Datum: the rod's lower end.
- Links an air piston to a crosshead below it; stroke 44 mm, two per drive, 800 a year.
- Crosshead: a slot 10 mm wide and 5 mm deep stops the rod from turning. An M6 screw from below reaches 10 mm into the rod.
- Piston: rests on the rod at 148 mm, with a 12 mm pilot bore below that level and an M8 thread 15 mm long above it.
- Guide: a bronze bush with a 12 mm bore.
- Seal: an O-ring of 2.5 mm cord in a gland of 16.3 mm diameter. The rod is pushed through it from above, lower end first, down a hole of 12.5 mm.
- Loads: 1.36 kN pull, 1.43 kN push.
- Damp compressed air.

A rod that slides through a bush and a seal in damp air wants a smooth, rustproof surface: 304 stainless, turned, then ground to 11.97 mm.

The lower end is the delicate point. It needs flats for the crosshead's slot, and their edges would cut the O-ring on the way through. Before the rod arrives, the ring's opening is 16.3 − 2 × 2.5 = 11.3 mm. So the end is first turned down to 11 mm, then milled to 9.98 mm across the flats, and passes without touching if it is central, with (11.3 − 11) / 2 = 0.15 mm to spare all round. But the hole above lets the rod sit (12.5 − 11.97) / 2 = 0.27 mm off centre, so the end can rub on the ring. The edges of the flats, sharp as drawn, must be rounded to about 0.3 mm. A taper leads up to the full diameter.

At the top, a shoulder at 148 mm carries the piston, and an M8 thread of 15 mm holds it. The relief at its root, 6.2 mm in diameter, is the weakest section: 1,360 N / 30 mm² = 45 MPa.

The M6 thread below is 14 mm deep, which leaves room beyond the screw's tip.

CAD program (CadQuery, mm):

```python
"""Piston rod."""

import cadquery as cq

BODY_H = 148
BODY_TOP = 40.5
BODY_LOW = BODY_TOP - BODY_H
NOTCH_H = 17
NOTCH_Z = BODY_LOW + NOTCH_H
HEAD_H = 37
SEAM_Z = NOTCH_Z - HEAD_H
SLIP = 0.02
AIR_GAP = 0.5
BLOCK_TOP = SEAM_Z - AIR_GAP
SHAFT_PLAY = 0.03
BLOCK_H = 170
BLOCK_LOW = BLOCK_TOP - BLOCK_H
CAP_H = 10
ROD_D = 12
PISTON_H = 18
PILOT_L = 3
PISTON_Z = BLOCK_TOP - CAP_H - 2 - PISTON_H
TANG_D, TANG_W, TANG_L = 11, 10, 5  # each rod is keyed in a slot; its flats must pass through the O-ring
ROD_LOW = BLOCK_LOW - TANG_L
ROD_L, ROD_THREAD, ROD_RELIEF, END_TAP = PISTON_Z + PILOT_L - ROD_LOW, 15, (6.2, 2.5), 14


def turned(profile):
    """A round piece from its (diameter, z) outline."""
    return (
        cq.Workplane("XZ")
        .polyline([(d / 2, z) for d, z in profile])
        .close()
        .revolve(360, (0, 0), (0, 1))
    )


def rod_profile(d):
    tip = ROD_L + ROD_THREAD
    relief_d, relief_w = ROD_RELIEF
    return [
        (TANG_D - 1.2, 0),
        (TANG_D, 1),
        (TANG_D, TANG_L + 0.5),
        (d, TANG_L + 2),
        (d, ROD_L),
        (relief_d, ROD_L),
        (relief_d, ROD_L + relief_w),
        (8, ROD_L + relief_w),
        (8, tip - 1),
        (6, tip),
    ]


rod = turned([(0, 0), *rod_profile(ROD_D - SHAFT_PLAY), (0, ROD_L + ROD_THREAD)])

flats = (
    cq.Workplane("XY")
    .pushPoints([(0, s * (TANG_W - SLIP / 2)) for s in (-1, 1)])
    .rect(ROD_D, TANG_W)
    .extrude(TANG_L + 0.5)
)
end_tap = cq.Workplane("XY").circle(6 / 2).extrude(END_TAP)

result = rod.cut(flats).cut(end_tap)
```
